Blue, glossy panes fill three openings in the side of a toy robot's head. Positions are x (back) and z (up) from the floor under its main axis. The largest opening spans x -11 to 40 and z 132 to 149; two small ones lie below it, at x 1 to 20, z 121 to 130, and at x 13 to 37, z 126 to 136. The curved shell is 1.2 mm thick, with a frame standing 1.4 mm proud round the large opening. Inside it are six 2 mm studs at (-2.5, 127.5), (23, 124), (20, 135.5), (3, 151.6), (16, 151.6) and (28, 151.3), whose formed heads, 3.4 mm across, sit 31.5, 31.5, 29.8, 25.4, 25.2 and 24.7 mm from the head's middle plane. A battery box inside reaches 23.3 mm from that plane. No edge may come loose in a child's fingers; 200,000 a year.

Three loose panes would need three fixings, so one flange behind the shell joins them. Tinted polystyrene gives the gloss at a low price. It is brittle, and so it is held all round the large pane.

- The flange is 1.2 mm thick and follows the inside of the shell with 0.1 mm of air. It is wider than the openings, so no pane can be pulled outward.
- Each pane fills its opening with 0.15 to 0.3 mm to spare at the edge. It stands 0.5 mm proud of the shell at its border and 1.1 mm in the middle, so the large one stays 0.3 mm below its frame.
- The panes are hollowed from behind to about 1.6 mm, which avoids sink marks.
- Six holes of 2.3 mm pass the studs. Flat pads, 4.2 mm across, give their heads square seats on the curved flange.

The injection mould is polished and parts in the flange, so no parting line crosses a visible face. The sides of the panes, hollows, pads and holes run along the draw for about 2 mm; with no draft they would scuff or stick in the mould. So they lean by 1°, as does the flange's rim: panes and rim narrow outward and pads inward, while hollows widen inward and holes outward. The head curves, and the large pane's edge spans about 8 mm of the draw, so the draft widens its gap by 0.14 mm from the top rear corner to the lower front one.

The model, in build123d:

```python
"""Right window."""

import functools
import math
from build123d import *

WALL = 1.2
COVER = 1.4                 # wall of the robot's white covers, whose outer face is the white skin
GAP = 0.2                   # running clearance of mouldings
DRAFT = 1                   # on all sides along the draw
SIDE = Plane.XZ
HEAD = [(62, -33.5, 35.8, 34.6, 0.56, 0.6), (68, -35.3, 35.9, 34.3, 0.56, 0.6), (75, -38.5, 36.4, 33.2, 0.6, 0.62), (82, -41, 37.5, 33.5, 0.68, 0.66),
        (89, -42.6, 39, 35, 0.76, 0.72), (94, -43.5, 40.4, 38, 0.82, 0.76), (99, -43.4, 41.8, 39.8, 0.84, 0.78), (105, -42.4, 44.5, 39.8, 0.84, 0.8),
        (114, -40.4, 53, 38.9, 0.83, 0.8), (123, -38.2, 56.5, 37.5, 0.82, 0.82), (135, -35.4, 58, 35, 0.82, 0.85), (145, -32.8, 58, 32.8, 0.81, 0.86),
        (153, -29.3, 57, 30.3, 0.78, 0.84), (159.5, -24.5, 51, 26.5, 0.72, 0.77), (163.5, -16, 40, 21.5, 0.66, 0.68), (165.4, -5, 28, 13, 0.6, 0.6)]
WIDEST, DOME_Z = 4, 150     # x of the widest line; where the dome begins
SHELL = COVER + GAP         # the black shells lie this far under the white skin
PANES = [[(-11.2, 140.4), (1.2, 149), (40.4, 148.2), (38.2, 141.2), (16, 138.3, 90), (-1.5, 131.8)],
         [(1.4, 126.6), (9.3, 130.1), (19.8, 125.2), (13.3, 121.2)],
         [(12.8, 130.7), (25, 133.8, 40), (37.2, 135.5), (36.2, 130.3), (22.9, 126.2)]]
PANE_FEET = [25, 31, 28]    # y, close behind each pane, from which its sides lean
PANE_FLANGE = [(-13.5, 140.4), (0.5, 154), (31, 153.7), (41.5, 149.6), (39, 128.5), (25, 120.6), (13.3, 119.3), (-6, 125.5)]
PANE_PEGS = [((-2.5, 127.5), 31.5), ((23, 124), 31.5), ((20, 135.5), 29.8), ((3, 151.6), 25.4), ((16, 151.6), 25.2), ((28, 151.3), 24.7)]     # stakes all round the big pane, and the y of their seats
STUD_HOLE = 2.3


def tan(angle):
    return math.tan(math.radians(angle))


def inset(points, by):
    """The outline moved inward; a point's third figure is its corner radius."""
    spots, moved = [Vector(*p[:2]) for p in points], []
    sense = math.copysign(1, sum(spots[k - 1].cross(p).Z for k, p in enumerate(spots)))
    for k, p in enumerate(spots):
        a, b = (p - spots[k - 1]).normalized(), (spots[(k + 1) % len(spots)] - p).normalized()
        q = p + Vector(0, 0, sense).cross(a + b) * (by / (1 + a.dot(b)))
        radius = points[k][2] if len(points[k]) > 2 else 0
        moved.append((q.X, q.Y, radius and max(radius - by * math.copysign(1, sense * a.cross(b).Z), 0.15)))
    return moved


def outline(points):
    """Lines through the points, with an arc where a point has a radius."""
    spots, corners = [Vector(*p[:2]) for p in points], []
    for k, p in enumerate(spots):
        a, b = (spots[k - 1] - p).normalized(), (spots[(k + 1) % len(spots)] - p).normalized()
        radius, half = points[k][2] if len(points[k]) > 2 else 0, math.radians(a.get_angle(b)) / 2
        corners.append([p + a * (radius / math.tan(half)), p + (a + b).normalized() * (radius / math.sin(half) - radius), p + b * (radius / math.tan(half))] if radius else [p])
    edges = []
    for k, corner in enumerate(corners):
        edges += [Edge.make_line(corners[k - 1][-1], corner[0]), *([Edge.make_three_point_arc(*corner)] if len(corner) > 1 else [])]
    return Wire(edges)


def prism(points, start, end, plane=Plane.XY, draft=0.0):
    """The outline extruded from start to end along the plane's normal, narrowing by the draft."""
    base = plane.offset(start) * outline(points)
    if not draft:
        return Solid.extrude(Face(base), plane.z_dir * (end - start))
    return Solid.make_loft([base, plane.offset(end) * outline(inset(points, abs(end - start) * tan(draft)))], ruled=True)


def turned(profile, at=(0, 0), plane=Plane.XY):
    """A profile of radius and height, revolved about the plane's normal."""
    return plane * (Pos(*at) * Solid.revolve(Face(Plane.XZ * outline(profile)), 360, Axis.Z))


def post(at, d, start, end, plane=Plane.XY, draft=0.0, tip=0.0):
    """A round post or hole, d across at its start, narrowing by the draft, with a chamfer at its end."""
    r, way = d / 2 - abs(end - start) * tan(draft), math.copysign(tip, end - start)
    return turned([(0, start), (d / 2, start), *([(r, end - way), (r - tip, end)] if tip else [(r, end)]), (0, end)], at, plane)


def cut(*shapes):
    add(list(shapes), mode=Mode.SUBTRACT)


def common(a, b):
    return Compound((a & b).solids())


def resampled(rows, count, columns):
    """Rows at even steps, on curves that pass through the given ones and never overshoot them."""
    steps = [math.hypot(b[0] - a[0], max(abs(b[i] - a[i]) for i in columns)) for a, b in zip(rows, rows[1:])]
    rates = [[(v - u) / h for u, v in zip(a, b)] for a, b, h in zip(rows, rows[1:], steps)]
    slopes = [rates[0], *([2 * p * q / (p + q) if p * q > 0 else 0 for p, q in zip(a, b)] for a, b in zip(rates, rates[1:])), rates[-1]]
    out = []
    for i in range(count):
        s, k = i * sum(steps) / (count - 1), 0
        while k < len(steps) - 1 and s > steps[k]:
            s, k = s - steps[k], k + 1
        t, h = s / steps[k], steps[k]
        out.append([(1 + 2 * t) * (1 - t) ** 2 * a + t * (1 - t) ** 2 * h * p + t * t * (3 - 2 * t) * b + t * t * (t - 1) * h * q
                    for a, b, p, q in zip(rows[k], rows[k + 1], slopes[k], slopes[k + 1])])
    return out


def slope(rows, k, column):
    a, b = rows[max(k - 1, 0)], rows[min(k + 1, len(rows) - 1)]
    return (b[column] - a[column]) / (b[0] - a[0])


def quarter(centre, a, b, full):
    """A quarter of a rounded section from centre + a to centre + b: 0.55 is an ellipse, 0.9 nearly square."""
    return Edge.make_bezier(centre + a, centre + a + b * full, centre + b + a * full, centre + b)


@functools.cache
def skin(depth=0.0, half=False):
    """The head and torso, that far under the white skin; half gives the left side only."""
    rows, sections = resampled(HEAD, 28, (1, 2, 3)), []
    for k, (z, front, back, width, full_front, full_back) in enumerate(rows):
        drop = depth * max(0, (z - DOME_Z) / (HEAD[-1][0] - DOME_Z)) ** 1.5
        inward = [depth * math.hypot(1, s) + s * drop for s in (-slope(rows, k, 1), slope(rows, k, 2), slope(rows, k, 3))]
        centre, left = Vector(WIDEST, 0, z - drop), Vector(0, inward[2] - width, 0)
        fore, aft = Vector(front + inward[0] - WIDEST, 0, 0), Vector(back - inward[1] - WIDEST, 0, 0)
        edges = [quarter(centre, fore, left, full_front), quarter(centre, left, aft, full_back)]
        edges += [Edge.make_line(centre + aft, centre + fore)] if half else [quarter(centre, aft, -left, full_back), quarter(centre, -left, fore, full_front)]
        sections.append(Wire(edges))
    return Solid.make_loft(sections)


def make_left_window():
    with BuildPart() as window:
        add(common(skin(SHELL + WALL + 0.1, half=True), prism(PANE_FLANGE, 23, 45, SIDE, DRAFT)))
        for pane, foot in zip(PANES, PANE_FEET):
            add(common(skin(SHELL - 0.5, half=True), prism(inset(pane, 0.15), foot, 45, SIDE, DRAFT)))
            add(common(skin(SHELL - 1.1, half=True), prism(inset(pane, 1.3), foot, 45, SIDE, DRAFT)))
        cut(skin(SHELL + WALL + 1.3, half=True))
        cut(*(common(skin(SHELL + 0.5, half=True), prism(inset(pane, 1.6), foot, 45, SIDE, DRAFT)) for pane, foot in zip(PANES, PANE_FEET)))
        add(common(skin(SHELL + WALL + 0.7, half=True), Compound([post(at, 4.2, seat, 40, SIDE, -DRAFT) for at, seat in PANE_PEGS])))      # seats of the stakes
        cut(*(post(at, STUD_HOLE, seat - 0.5, 45, SIDE, -DRAFT) for at, seat in PANE_PEGS))       # narrowest under the heads
    return window.part


with BuildPart() as window:
    add(make_left_window().mirror(SIDE))

result = window.part
```
